This part stays on the pole, holds the site cables and carries a camera column. Datum: foot plane and vertical axis, x forward, y left.

- Mount: four M8 bolts on a 101.6 mm circle, on the x and y axes.
- Column: lands at z = 46, radius 93, with handles out to 114.5. Four M6 screws at (±27, ±100). Two M4 studs at radius 99.5, at 96 and 273 deg. Its rebate has 91.4 mm radius and is 2.7 mm high.
- Inner cover: a 2 mm flange, radius 85 to 89, rests at z = 46; its 6 mm slot at 60 deg needs a key.
- Cables: three rise at x = -34, y = -22, 0 and 22, under two-screw M3 saddles, 16 mm between screws, at z = 24. They enter from below or through a front opening, closed by a snap-in cover 97 wide and 43 high at x = 68.
- One M4 earth screw.

Wind: 142 N, 528 mm up. Outdoors, wet inside. 3,000 a year.

The wind's moment at the foot is 142 x 0.528 = 75 Nm, about 740 N on one bolt across the 101.6 mm circle. With so many bosses and 3,000 a year, I die cast it in A380, with a slide for the front opening, then tap and powder coat it. The threads and the top of the earth post are masked, since a coat there would clog the threads and insulate the earth.

The wall is about 3.4 mm and the floor 4.5 mm, raised to 6.5 mm under the bolts. A lip of 91.2 mm radius stands 2.5 mm above the joint and centres the column. Hollow handles carry the M6 threads, 9.5 mm deep, and the stud bosses, so none of the column's screws enters the cable room. Rain comes in by the slits at the joint, and in closed pockets it would stand up to 19 mm deep, where it can freeze. So each pocket has two 4 mm drains, cored down through the low edge of its floor, one on each side of the stud's boss, which divides that edge.

Six ribs end at z = 46 to carry the inner cover, and one has a key that rises into its slot. An upright wall at x = -37, backed by bosses, takes the saddles' screws. The foot's large opening lies in front of that wall, so cables rise straight into their clamps. The earth screw has its own post.

The model, in FreeCAD:

```python
"""Base unit."""

import math
import FreeCAD as App
import Part
from FreeCAD import Vector

DRAFT = 0.7
BOSS_DRAFT = 1.5
PITCH = {3: 0.5, 4: 0.7, 5: 0.8, 6: 1.0}
BASE_R, BASE_JOINT, BASE_WALL = 93, 46, 3
FOOT_R, FOOT_CHAMFER = 75, (91.8, 9.5)
FLOOR = 4.5
LIP_R, LIP_TOP = 91.2, 48.5  # the lip that centres the column
MOUNT_CIRCLE, MOUNT_HOLE = 101.6, 9  # four M8 bolts on the 4 inch circle of column mounts
HANDLE_R, HANDLE_ROOT, HANDLE_TIP = 114.5, 41, 35
HANDLE_BOTTOM = (23, 37)
HANDLE_SCREWS = [(x, y) for x in (-27, 27) for y in (-100, 100)]
SLIT = (32, 2.5)
LOCK_R = 99.5
LOCK_WAYS = (96, 273)
POCKET_DRAINS, DRAIN_D = [(8, 95.7), (-20, 93.9), (-8, -95.7), (20, -93.9)], 4  # at the pockets' low edges, on both sides of each stud's boss
CONDUIT_HALF = 48.5
CONDUIT_TOP = 43
CONDUIT_CORNER = 24
CONDUIT_X = 68
SITE_YS = (-22, 0, 22)
CLAMP_X = -37
CLAMP_Z = 24
SADDLE_SCREW = 8
EARTH_AT = (20, -62, 17)
CLEAR_WALL = 2
CLEAR_GROOVE_R = 87
RIB_WAYS, KEY_WIDTH = [60 + 48 * k for k in range(6)], 6  # the inner cover stands on six ribs, keyed to the first

Z_AXIS = Vector(0, 0, 1)
DOWN = App.Rotation(Vector(1, 0, 0), 180)
FORWARD = App.Rotation(Vector(1, 1, 1), 120)  # x to y, y to z, z to x


def tan(degrees):
    return math.tan(math.radians(degrees))


def polar(radius, degrees):
    return radius * math.cos(math.radians(degrees)), radius * math.sin(math.radians(degrees))


def placed(shape, x, y, z, rotation=App.Rotation()):
    """A copy of the shape, turned about the origin and then moved."""
    return shape.transformed(App.Placement(Vector(x, y, z), rotation).toMatrix())


def middle(edge):
    return edge.valueAt(edge.getParameterByLength(edge.Length / 2))


def outline(points, corners, inset=0.0):
    """A closed wire on a convex polygon with a radius for each corner, moved inward by the inset."""
    bends = []
    for k, (point, radius) in enumerate(zip(points, corners)):
        back = (points[k - 1] - point).normalize()
        ahead = (points[(k + 1) % len(points)] - point).normalize()
        inward = (back + ahead).normalize()
        half = back.getAngle(ahead) / 2
        tip = point + inward * (inset / math.sin(half))
        if radius:
            radius -= inset
        reach = radius / math.tan(half)
        bends.append((tip + back * reach, tip + inward * (radius / math.sin(half) - radius), tip + ahead * reach))
    edges = []
    for k, (start, mid, end) in enumerate(bends):
        edges.append(Part.LineSegment(bends[k - 1][2], start).toShape())
        if corners[k]:
            edges.append(Part.Arc(start, mid, end).toShape())
    return Part.Wire(edges)


def turned(points):
    """A solid of revolution about z through (radius, z)."""
    profile = [Vector(r, 0, z) for r, z in points]
    return Part.Face(Part.makePolygon(profile + profile[:1])).revolve(Vector(), Z_AXIS, 360)


def post(d, length, draft=BOSS_DRAFT):
    """A drafted boss or core pin: d across at z = 0, growing toward -z."""
    return turned([(0, 0), (d / 2, 0), (d / 2 + length * tan(draft), -length), (0, -length)])


def drill_depth(d, depth):
    """How deep the tap drill's full diameter goes under a thread of that depth."""
    return depth + 2 * PITCH[d]


def tapped(d, depth):
    """A blind tapped hole from z = 0 down, with its tap drill and point."""
    core, floor = (d - PITCH[d]) / 2, -drill_depth(d, depth)
    return turned([(0, 0.5), (d / 2, 0.5), (d / 2, -depth), (core, -depth), (core, floor), (0, floor - core / tan(59))])


def drafted(points, length, draft, corners=(0, 0, 0, 0)):
    """A prism on the four-sided outline at z = 0 that narrows by the draft along +z."""
    bottom = outline([Vector(x, y, 0) for x, y in points], corners)
    top = outline([Vector(x, y, length) for x, y in points], corners, length * tan(draft))
    return Part.makeLoft([bottom, top], True, True)


def box_points(x0, x1, y0, y1):
    return [(x0, y0), (x1, y0), (x1, y1), (x0, y1)]


LOCK_STUDS = [(*polar(LOCK_R, way), BASE_JOINT) for way in LOCK_WAYS]


def lower_drum(inset=0.0, floor=0.0, top=BASE_JOINT):
    """The base unit's round outside, from the foot to the joint."""
    knee = (FOOT_CHAMFER[0] - inset, FOOT_CHAMFER[1] + inset * 0.6)
    side = [(0, floor), (FOOT_R - inset * 0.25, floor), knee, (BASE_R - inset, top), (0, top)]
    wire = outline([Vector(r, 0, z) for r, z in side], (0, 0, 4, 0, 0))
    return Part.Face(wire).revolve(Vector(), Z_AXIS, 360)


def handle(hollow=False):
    """The lower half of the left handle, from the joint down; with hollow, the pocket in it."""
    slope = (HANDLE_BOTTOM[0] - HANDLE_BOTTOM[1]) / (HANDLE_R - BASE_R)
    inner, outer = (BASE_R + 0.2, HANDLE_R - 2.5) if hollow else (BASE_R - 12, HANDLE_R)
    root, tip = (HANDLE_ROOT - 1.5, HANDLE_TIP - 5) if hollow else (HANDLE_ROOT + 1.5, HANDLE_TIP - 2)
    face = lambda r: HANDLE_BOTTOM[1] + slope * (HANDLE_R - r) + (2.8 if hollow else 0)
    ring = turned([(inner, BASE_JOINT), (outer, BASE_JOINT), (outer - 0.5, face(outer)), (inner + 0.5, face(inner))])
    plan = [(-root, -72), (root, -72), (tip, -120), (-tip, -120)]
    part = ring.common(placed(drafted(plan, 40, 2), 0, 0, BASE_JOINT + 1, DOWN)).removeSplitter()
    edges = [e for e in part.Edges if abs(middle(e).z - BASE_JOINT) > 1 and math.hypot(middle(e).x, middle(e).y) > inner + 2]
    return part.makeFillet(1 if hollow else 3, edges)


def handle_pockets(locks):
    """The hollows of both handles round the bosses of the column's screws and of the two studs."""
    pocket = handle(hollow=True)
    boss = turned([(0, BASE_JOINT + 1), (5.5, BASE_JOINT + 1), (6.3, BASE_JOINT - 24), (0, BASE_JOINT - 24)])
    corner = drafted(box_points(-9, 9, -9, 9), 26, 2)
    bosses = [placed(boss, x, y, 0) for x, y in HANDLE_SCREWS]
    corners = [placed(corner, x + math.copysign(7.5, x), y + math.copysign(7.5, y), BASE_JOINT - 25) for x, y in HANDLE_SCREWS]
    pockets = []
    for hollow in (pocket, pocket.rotated(Vector(), Z_AXIS, 180)):
        pockets.append(hollow.cut(bosses).cut(corners).cut(locks).removeSplitter())
    return pockets


def with_handles(drum):
    """The drum with both handles blended on to it."""
    left = handle()
    part = drum.multiFuse([left, left.rotated(Vector(), Z_AXIS, 180)]).removeSplitter()
    old = lambda point: drum.distToShape(Part.Vertex(point))[0] < 1e-3
    seams = [e for e in part.Edges if abs(middle(e).y) > 70 and abs(middle(e).z - BASE_JOINT) > 0.5 and old(middle(e))]
    return part.makeFillet(2.5, seams)


def slits():
    slit = drafted(box_points(-SLIT[0] / 2, SLIT[0] / 2, -6, 6), SLIT[1] / 2, 3)
    return [placed(slit, 0, y, BASE_JOINT, DOWN) for y in (HANDLE_R - 2, 2 - HANDLE_R)]


def conduit_prism(grow, draft, foot=-3.0):
    """The arch of the conduit opening, drawn forward; a positive draft narrows it."""
    lean = 1.2
    half, top = CONDUIT_HALF + grow, CONDUIT_TOP + grow
    arch = [(-half - lean / 2, foot), (half + lean / 2, foot), (half - lean, top), (-half + lean, top)]
    corner = CONDUIT_CORNER + grow
    prism = placed(drafted(arch, 40, draft, (0, 0, corner, corner)), CONDUIT_X - 4, 0, 0, FORWARD)
    return prism.common(conduit_front())


def conduit_front():
    """All the room in front of the conduit opening's drafted back."""
    low, high = -10, 60
    side = [(CONDUIT_X + low * tan(DRAFT), low), (120, low), (120, high), (CONDUIT_X + high * tan(DRAFT), high)]
    profile = [Vector(x, -100, z) for x, z in side]
    return Part.Face(Part.makePolygon(profile + profile[:1])).extrude(Vector(0, 200, 0))


BASE_SCREW_HOLES = [((x, y, BASE_JOINT), 6, 9.5) for x, y in HANDLE_SCREWS]
LOCK_HOLES = [(place, 4, 6.5) for place in LOCK_STUDS]
CLAMP_HOLES = [(CLAMP_X, y + s * SADDLE_SCREW, CLAMP_Z) for y in SITE_YS for s in (-1, 1)]
EARTH_HOLE = [(EARTH_AT, 4, 8.5)]


def base_unit_casting():
    part = with_handles(lower_drum())
    lip = turned([(0, BASE_JOINT), (LIP_R, BASE_JOINT), (LIP_R - 0.1, LIP_TOP - 0.5), (LIP_R - 0.5, LIP_TOP), (0, LIP_TOP)])
    part = part.fuse(lip).removeSplitter()
    part = part.cut(base_unit_room()).removeSplitter()
    stop = drafted(box_points(-1.5, 1.5, CONDUIT_TOP - 3, CONDUIT_TOP + 2), BASE_R - CONDUIT_X - 0.7, DRAFT)  # behind the cover's top edge
    part = part.cut(conduit_prism(0, -DRAFT).cut(placed(stop, CONDUIT_X - 2, 0, 0, FORWARD))).removeSplitter()
    stud_boss = drafted(box_points(-9, 5, -5, 5), 22.5, 2, (3, 3, 3, 3))
    locks = [placed(stud_boss, x, y, z - 22, App.Rotation(Z_AXIS, way)) for (x, y, z), way in zip(LOCK_STUDS, LOCK_WAYS)]
    part = part.cut(handle_pockets(locks) + slits()).removeSplitter()
    part = part.cut([placed(post(3.6, 12, 2), x, y, BASE_JOINT - 11, DOWN) for x, y in HANDLE_SCREWS])
    part = part.cut([placed(post(DRAIN_D, 8, 2), x, y, HANDLE_BOTTOM[0] - 1, DOWN) for x, y in POCKET_DRAINS])
    # the foot: cable hole and four bolt holes
    part = part.cut(placed(drafted(box_points(CLAMP_X + 0.5, 22, -33, 33), 13, 2, (6, 6, 6, 6)), 0, 0, 12, DOWN))
    part = part.cut([placed(post(MOUNT_HOLE, 12, 2), *polar(MOUNT_CIRCLE / 2, 90 * k), -1, DOWN) for k in range(4)])
    return part.removeSplitter()


def base_unit_room():
    """The hollow of the base unit, round its ribs and bosses."""
    part = lower_drum(BASE_WALL + 0.4, FLOOR, LIP_TOP + 1).cut(conduit_prism(2.7, -0.3))
    floor = 1
    solid = [placed(drafted(box_points(CLAMP_X - 3.2, CLAMP_X + 0.2, -35, 35), CLAMP_Z + 5, DRAFT, (1, 1, 1, 1)), 0, 0, floor)]
    for y0, y1 in ((-34, -26), (-18, -4), (4, 18), (26, 34)):
        solid.append(placed(drafted(box_points(CLAMP_X - 6.5, CLAMP_X - 1, y0, y1), CLAMP_Z + 4, DRAFT, (1.5, 1.5, 1.5, 1.5)), 0, 0, floor))
    rib = drafted(box_points(83, 95, -1.8, 1.8), BASE_JOINT - 1, DRAFT)
    solid += [placed(rib, 0, 0, floor, App.Rotation(Z_AXIS, way)) for way in RIB_WAYS]
    key = drafted(box_points(CLEAR_GROOVE_R, 95, -KEY_WIDTH / 2 - 0.4, KEY_WIDTH / 2 + 0.4), BASE_JOINT + CLEAR_WALL - 1.2, DRAFT)
    solid.append(placed(key, 0, 0, floor, App.Rotation(Z_AXIS, RIB_WAYS[0])))
    mounts = [polar(MOUNT_CIRCLE / 2, 90 * k) for k in (0, 1, 3)] + [(-MOUNT_CIRCLE / 2 - 1, 0)]
    solid += [placed(post(18, 4, 5), x, y, FLOOR + 2) for x, y in mounts]
    solid.append(placed(post(8.5, EARTH_AT[2] - 1), *EARTH_AT))
    return part.cut(solid).removeSplitter()


holes = [placed(tapped(d, depth), *place) for place, d, depth in BASE_SCREW_HOLES + LOCK_HOLES + EARTH_HOLE]
holes += [Part.makeCylinder(1.5, 16, Vector(x - 8, y, z), Vector(1, 0, 0)) for x, y, z in CLAMP_HOLES]

result = base_unit_casting().cut(holes).removeSplitter()
Part.show(result)
```
